Every finger has two crossing hinges at its knuckle, and both use this shaft: eight a hand, 2,400 a year. It joins the parts that turn together. These are a central block, a gear and two end sleeves, all with hexagon holes 3.03 mm across flats. The sleeves' outer faces stand 18.58 mm apart. An M1.6 x 3 screw with a 4.6 mm head closes each end and must clamp the sleeves, not the shaft. At the swing hinge, the shaft carries 1.04 N m at peak from the gear to the block beside it. At the bending hinge, each end takes about 160 N, 1 mm outside the block. The shaft is pushed through last, with retaining compound, through parts that are already in line. It runs indoors, in grease.

The holes are hexagons, so the shaft is plain hexagon bar, 3 mm across flats, sawn to length. No flats or keys need milling.

Taking only the inscribed 3 mm circle, 1.04 N m gives 16 x 1,040 / (π x 27) = 196 MPa of shear. At the bending hinge, the section round the screw's thread takes 160 N x 1 mm / 2.44 mm³ = 66 MPa of bending. Tempered 42CrMo4 yields at 900 MPa, so the small section is enough.

The bar is 18.38 mm long, 0.2 less than the span over the sleeves. The screw heads therefore seat on the sleeves and take out the play. Each end has an M1.6 thread 3.5 mm deep, which takes the whole 3 mm screw. A 45° cone at each end leads the corners into the holes, because the shaft goes in blind. The bar is blackened against rust.

The model, in FreeCAD:

```python
"""Knuckle shaft."""

import math
import FreeCAD as App
import Part
from FreeCAD import Vector

EDGE = 0.1
HINGE_FLATS = 3
HINGE_DRAW = 0.2
COLLAR_T, SIDE_PLAY = 0.75, 0.04
TAPS = {1.4: (1.1, 0.3), 1.6: (1.25, 0.35), 2: (1.6, 0.4), 2.5: (2.05, 0.45), 4: (3.3, 0.7), 5: (4.2, 0.8)}  # core and pitch
END_TAP = 3.5
KNUCKLE_SPAN = 17


def cosd(angle):
    return math.cos(math.radians(angle))


def hexagon(flats):
    """One flat faces +x."""
    corner = flats / cosd(30) / 2
    points = [Vector(corner * cosd(a), corner * math.sin(math.radians(a)), 0) for a in range(30, 390, 60)]
    return Part.Face(Part.makePolygon(points + points[:1]))


def drill_depth(d, depth):
    return depth + 1.5 * TAPS[d][1] + 0.075


def tapped(d, depth, at, into):
    """A blind thread with its core hole and the drill's point."""
    core, bottom = TAPS[d][0] / 2, drill_depth(d, depth)
    thread = Part.makeCylinder(d / 2, depth, at, into)
    hole = Part.makeCylinder(core, bottom - depth, at + into * depth, into)
    point = Part.makeCone(core, 0, core * math.tan(math.radians(20)), at + into * bottom, into)
    return thread.multiFuse([hole, point])


KNUCKLE_SCREWS = KNUCKLE_SPAN + 2 * (SIDE_PLAY + COLLAR_T)
HEX_CHAMFER = 0.5


def hex_end():
    """(radius, depth) of the cone that leads a hinge's hexagon in."""
    corner = HINGE_FLATS / cosd(30) / 2
    return [(corner - HEX_CHAMFER, 0), (corner + EDGE, HEX_CHAMFER + EDGE)]


span = KNUCKLE_SCREWS

half, ((small, _), (large, depth)) = (span - HINGE_DRAW) / 2, hex_end()

profile = hexagon(HINGE_FLATS).rotated(Vector(0, 0, 0), Vector(0, 0, 1), 90)
part = profile.translated(Vector(0, 0, -half)).extrude(Vector(0, 0, 2 * half))

envelope = Part.makeCylinder(large, 2 * (half - depth), Vector(0, 0, depth - half))
envelope = envelope.multiFuse([
    Part.makeCone(large, small, depth, Vector(0, 0, way * (half - depth)), Vector(0, 0, way))
    for way in (-1, 1)
])
part = part.common(envelope)

for way in (-1, 1):
    part = part.cut(tapped(1.6, END_TAP, Vector(0, 0, -way * half), Vector(0, 0, way)))

result = part
Part.show(result)
```
